A robot's welding torch needs a conductor that also leads wire and shielding gas to the nozzle. Start at its upper end, which enters a 14.2 mm socket. A key in it, 4 mm wide and 3 mm long, sets the torch's direction: seen from above, it stands a quarter turn clockwise from the side to which the lower end is bent. Just below, a brass collet with a 14 mm bore feeds in 350 A. The lower end lies 198 mm further along the socket's axis and 19.6 mm to the side, points 40° away from that axis, and receives the nozzle holder's 8.84 mm spigot, 8 mm long, which is silver-soldered in. A liner of 4 mm runs inside, with gas round it. Outside, a protective steel jacket of 15.2 mm bore must stay insulated from the conductor by a 0.6 mm sleeve. It works close to the arc, and 1,000 are required yearly.

Current, gas and wire can share one tube. I choose copper, 14 mm outside with a 2.5 mm wall. Its section is 90 mm², so 350 A is 3.9 A/mm². Over the 204 mm length the resistance is about 39 µΩ, and the tube itself makes only 4.8 W; most of the heat will come from the arc.

The 9 mm bore takes the nozzle holder's spigot and leaves about 51 mm² for gas round the liner.

One bend reaches the nozzle: 160 mm straight, 40° at a radius of 40 mm, then 16 mm straight. The radius is nearly three tube diameters, which keeps the bend round. Sleeve and jacket cannot pass a finished bend with so little play, so they go on while everything is straight, and the three are bent together. The spigot is soldered in before that, as the heat would ruin the sleeve.

The upper end is chamfered for its socket, and a slot 4 mm wide and 3.5 mm deep through one wall takes the key. A replaced neck then points the same way.

The part in build123d (millimetres):

```python
"""Torch neck. The socket's axis is z, with z = 0 at the height of the robot's wrist bend axis: the upper end is at z = -202, and the lower end bends toward -x."""

from build123d import *

LEAD_IN = 0.5
NECK_KEY = (4, 3.5)
TORCH_D, TORCH_WALL, TORCH_START, TORCH_RUNS, TORCH_BEND, TORCH_R = 14, 2.5, -202, (160, 16), 40, 40
UNDER = (Align.CENTER, Align.CENTER, Align.MAX)


def neck_tube(bore, outside, start, short=0):
    knee = TORCH_START - TORCH_RUNS[0]
    with BuildPart() as neck:
        with BuildLine(Plane.XZ) as path:
            Line((0, start), (0, knee))
            bend = JernArc((0, knee), (0, -1), TORCH_R, -TORCH_BEND)
            Line(bend @ 1, bend @ 1 + (TORCH_RUNS[1] - short) * (bend % 1))
        with BuildSketch(Plane.XY.offset(start)):
            Circle(outside / 2)
            Circle(bore / 2, mode=Mode.SUBTRACT)
        sweep(path=path.wire())
    return neck.part


with BuildPart() as neck:
    add(neck_tube(TORCH_D - 2 * TORCH_WALL, TORCH_D, TORCH_START))
    chamfer(neck.faces().sort_by(Axis.Z)[-1].outer_wire().edges(), LEAD_IN)
    with Locations((0, TORCH_D / 2, TORCH_START)):  # the socket's key clocks the neck here
        Box(NECK_KEY[0], TORCH_D, NECK_KEY[1], align=UNDER, mode=Mode.SUBTRACT)

result = neck.part
```
